A draw-wire encoder on the chassis measures fork height. Its wire needs something on the carriage to pull on, and that is this part. The pull is a few newtons, but the height reading is a safety signal, so it must not flex or shake loose.

Datum is the carriage plate's mast-side face, with heights from the floor and the forks down. The wire rises vertically 55 mm from that face and ends in an eye screw with 10 mm of M5 thread, whose shoulder seats at a height of 130 mm, facing down.

A crossbar of the mast lies between, 25 to 35 mm from the face, its top at 121 mm. The part must pass over it. Other brackets leave 40 mm of width and nothing above 160 mm. The carriage is welded steel, painted. 400 a year.

It is a short arm, so it is sawn from 20 × 10 mm flat bar in S235 and welded by its end to the carriage plate.

The underside lies at 130 mm, where the eye seats, and clears the crossbar by 9 mm with the forks down. At 65 mm long, the bar runs 10 mm past the M5 hole. The 10 mm thickness takes the eye's whole thread, and the thread goes right through, so it is easy to tap and to clean after painting.

A few newtons at 55 mm are nothing to this section. What counts is that it is stiff and in one piece with the carriage: no screw joint between the two can shift and falsify the height. A bent bracket of 3 mm sheet would save some 60 g of the bar's 100 g and add a bend to hold in tolerance.

The part in CadQuery (millimetres):

```python
"""Wire lug. The carriage plate's mast-side face is at x = 435 and the wire at x = 380; z = 0 is the underside, 130 above the floor with the forks down."""

import cadquery as cq

HEEL_X = 460
CARRIAGE_T = 25
CARRIAGE_X = HEEL_X - CARRIAGE_T
LUG_X = 370
WIRE_LUG_W = 20
WIRE_LUG_T = 10
ENCODER_AT = (380, -60)
WIRE_LUG_THREAD = 5


def make_wire_lug():
    return (
        cq.Workplane("XY")
        .moveTo((LUG_X + CARRIAGE_X) / 2, 0)
        .rect(CARRIAGE_X - LUG_X, WIRE_LUG_W)
        .extrude(WIRE_LUG_T)
        .faces(">Z")
        .workplane(origin=(ENCODER_AT[0], 0, WIRE_LUG_T))
        .hole(WIRE_LUG_THREAD)
    )


result = make_wire_lug()
```
